The hood of a bar screen needs upright side walls between its side frames and its roof. One panel fills each 900 mm of length. From the frame's outer face and top edge, M8 screws enter the frame 50 mm down, 300 mm either side of the panel's middle. The roof's underside is 608 mm up; its M6 screws come from above, 26 mm in from that face and 300 mm apart, starting at the middle. Inside, hood posts stand flush with the frame's face, at least 70 mm along from any roof screw, and end 602 mm up. Once the roof is on, nobody can reach under it. Wind presses with 1 kPa, and rain runs down the outside. Up and down are given here as the screen lies on its back; installed it leans at 75 degrees, so the rain runs mostly along the row of panels, and 15 degrees toward the frame. Sixty are made a year, and the same panel should fit left and right.

The panel is a 2 mm S235 sheet, laser-cut and folded once. It lies on the outside of the frame and laps it by 70 mm, which covers the joint against rain.

A 56 mm flange at the top carries the roof. The roof screws pass through its middle, and it clears the posts below by 4 mm. Because the underside is out of reach, self-clinching M6 nuts are pressed into three 8.7 mm holes before the panel is fitted. At the bottom, two 9 mm holes take the M8 screws.

Wind spans the 658 mm between the lower screws and the roof. At 1 kPa that is 54 N mm for each mm of width, and 81 MPa in the sheet. It bulges by about 17 mm, which I accept to do without stiffeners.

The hole pattern is symmetrical about the middle, which lets one panel serve both sides. It is painted on both faces.

The panel is 899 mm long, because 900 mm would leave no gap to its neighbours for cutting tolerance and paint. The holes keep to the 900 mm pitch of the row. Sealant fills the 1 mm seams, which the rain crosses.

The model, in build123d:

```python
"""Side panel. x = 0 is its outer face, 2 mm outside the frame's, and y = 0 its middle; the frame's top edge is at z = 1070. WEB_X, ROOF_X and ROOF_BOLT_X are counted from the middle of the screen."""

from build123d import *

CLEAR = {6: 6.6, 8: 9, 10: 11, 12: 13.5, 16: 17.5, 18: 20, 20: 22}  # clearance holes
CLINCH = (11, 4, 8.7, 0.9)  # self-clinching nut M6: body and its height, shank and its length
WEB_X = 1874
SHEET_T = 2
ROOF_Z = 1678
ROOF_BOLT_X = 1848
ROOF_BOLT_PITCH = 300
ROOF_X = WEB_X + SHEET_T
SIDE_W = 900  # the panels' pitch, which sets the number of roof holes too
SIDE_GAP = 1  # between neighbours, for cutting tolerance and paint; filled with sealant
SIDE_Z = 1000
SIDE_FLANGE = 56
SIDE_SCREW_Z = 1020
SIDE_SCREWS = (-300, 300)
ALONG_X = (0, 90, 0)
CUT = Mode.SUBTRACT


def folded_section(line, t, r):
    """Sheet of thickness t that lies to the left of a line, bent at its corners to the inside radius r."""
    near = [Vector(*p) for p in line]
    normals = [Vector(a.Y - b.Y, b.X - a.X).normalized() for a, b in zip(near, near[1:])]
    far = [p + (a + b) * t / (1 + a.dot(b)) for p, a, b in zip(near, normals[:1] + normals, normals + normals[-1:])]
    with BuildSketch() as section:
        Polygon(*near, *far[::-1], align=None)
        for k in range(1, len(near) - 1):
            corners = (near[k], far[k]) if normals[k - 1].cross(normals[k]).Z > 0 else (far[k], near[k])
            for corner, radius in zip(corners, (r + t, r)):
                fillet(section.vertices().sort_by_distance(corner)[0], radius)
    return section.sketch


with BuildPart() as panel:
    extrude(Plane.XZ * folded_section(((0, SIDE_Z), (0, ROOF_Z), (-SIDE_FLANGE, ROOF_Z)), SHEET_T, SHEET_T), (SIDE_W - SIDE_GAP) / 2, both=True)
    with Locations(*[(0, u, SIDE_SCREW_Z) for u in SIDE_SCREWS]):
        Cylinder(CLEAR[8] / 2, 3 * SHEET_T, rotation=ALONG_X, mode=CUT)
    with Locations((ROOF_BOLT_X - ROOF_X, 0, ROOF_Z)), GridLocations(0, ROOF_BOLT_PITCH, 1, SIDE_W // ROOF_BOLT_PITCH):
        Cylinder(CLINCH[2] / 2, 3 * SHEET_T, mode=CUT)

result = panel.part
```
